- The fitter turns this to tighten a pipe clamp. It drives a threaded bush and houses an indicator.
- Heights in mm from the bush's lower end.
- Bush: shoulder Ø12 with its top at 12; spigot Ø9.05 h7 up to 24, then Ø8.95 up to 30.3. It enters from below and takes 3 N m.
- Clamp: channel 13.4 wide up to about 32. The rim beside it reaches 38.3, and the spanner must pass above.
- Spanner: 13 mm, open-ended.
- Indicator: stem Ø4.9, flange Ø8.5, its top flush at 49.4 when down. Its Ø6.5 spring needs a seat at 46.4.
- Detent: a sprung pin, nose radius 2.5, pushes inward at 26.5 with 7 N. Its tip rests 6 from the axis; steps of 45° or finer, also while the nut is unscrewed to 3 above its seat, where the pin meets it at 23.5.
- Clean air, alcohol, 150 °C.
- 1,500 a year.

The spanner has to work above a rim that buries the thrust face, so the nut is a long 13 mm sleeve with its hexagon from 39.4 to 49.4. I turn it from 304 bar and mill the hexagon and flutes. A collar of 15.8 mm under the hexagon stops the spanner sliding down, and a narrow groove between them gives the cutter its run-out.

Twelve flutes give a step every 30°. They are cut 0.6 mm deep with a ball mill of 2 mm radius. The detent's larger nose rests on both edges of a flute, so it sits without play.

The bore is reamed to 9 mm for the bush and narrows to 8.8 around the spring. It ends in a crown 3 mm thick with a 5 mm hole, which guides the indicator's stem, seats the spring and keeps the flange inside. The lower end tapers to 12 mm to match the bush's shoulder.

The part in build123d (millimetres):

```python
"""Nut."""

from build123d import *

NUT_L = 49.4
SHOULDER_Z = 10
SHOULDER_D = 12
SHOULDER_T = 2
TAPER_L = 4
SLEEVE_D = 13
COLLAR_D = 15.8
COLLAR_Z = 35.1
COLLAR_T = 3.6
WAIST_D = 12.4
WAIST_L = 0.7
HEX_AF = 13  # spanner size, ISO 272
HEX_D = 14.7  # over the turned corners
HEX_CHAMFER = 1.2
CROWN_D = 8.5  # flat top, from which a shallow cone falls to the flats
CROWN_H = 0.4
BREAK = 0.3
FLUTES = 12
FLUTE_R = 2
FLUTE_DEPTH = 0.6
FLUTE_Z = 26.5
FLUTE_RUN = 7.3  # between the centres of its round ends
BUSH_L = 30.3
BUSH_SEAT = 9
CHAMBER_D = 8.8
GUIDE_D = 5
GUIDE_L = 3
SLEEVE_Z = SHOULDER_Z + SHOULDER_T
HEX_Z = COLLAR_Z + COLLAR_T + WAIST_L


def corner(sketch, x, y):
    return sketch.vertices().sort_by_distance((x, y, 0))[0]


def flute():
    with BuildPart() as cutter:
        with BuildSketch(Plane.XZ):
            SlotCenterToCenter(FLUTE_RUN, 2 * FLUTE_R, rotation=90)
            split(bisect_by=Plane.YZ)
        revolve(axis=Axis.Z)
    return cutter.part


sleeve, collar, top = SLEEVE_D / 2, COLLAR_D / 2, COLLAR_Z + COLLAR_T
with BuildPart() as nut:
    with BuildSketch(Plane.XZ) as profile:
        Polygon((0, SLEEVE_Z), (SHOULDER_D / 2, SLEEVE_Z), (sleeve, SLEEVE_Z + TAPER_L), (sleeve, COLLAR_Z), (collar, COLLAR_Z),
                (collar, top), (WAIST_D / 2, top), (WAIST_D / 2, HEX_Z), (HEX_D / 2, HEX_Z + HEX_CHAMFER),
                (HEX_D / 2, NUT_L - HEX_CHAMFER), (HEX_AF / 2 - BREAK, NUT_L - CROWN_H), (CROWN_D / 2, NUT_L), (0, NUT_L), align=None)
        chamfer([corner(profile, collar, z) for z in (COLLAR_Z, top)], BREAK)
    revolve(axis=Axis.Z)
    with BuildSketch(Plane.XY.offset(HEX_Z)):
        Circle(collar)
        RegularPolygon(HEX_AF / 2, 6, major_radius=False, mode=Mode.SUBTRACT)
    extrude(amount=NUT_L - HEX_Z, mode=Mode.SUBTRACT)
    with Locations((0, 0, FLUTE_Z)), PolarLocations(sleeve - FLUTE_DEPTH + FLUTE_R, FLUTES):
        add(flute(), mode=Mode.SUBTRACT)
    with Locations(Location((0, 0, SLEEVE_Z), (180, 0, 0))):
        CounterBoreHole(GUIDE_D / 2, CHAMBER_D / 2, NUT_L - GUIDE_L - SLEEVE_Z)
        CounterSinkHole(BUSH_SEAT / 2, BUSH_SEAT / 2 + BREAK, BUSH_L + 1 - SLEEVE_Z, 90)

result = nut.part
```
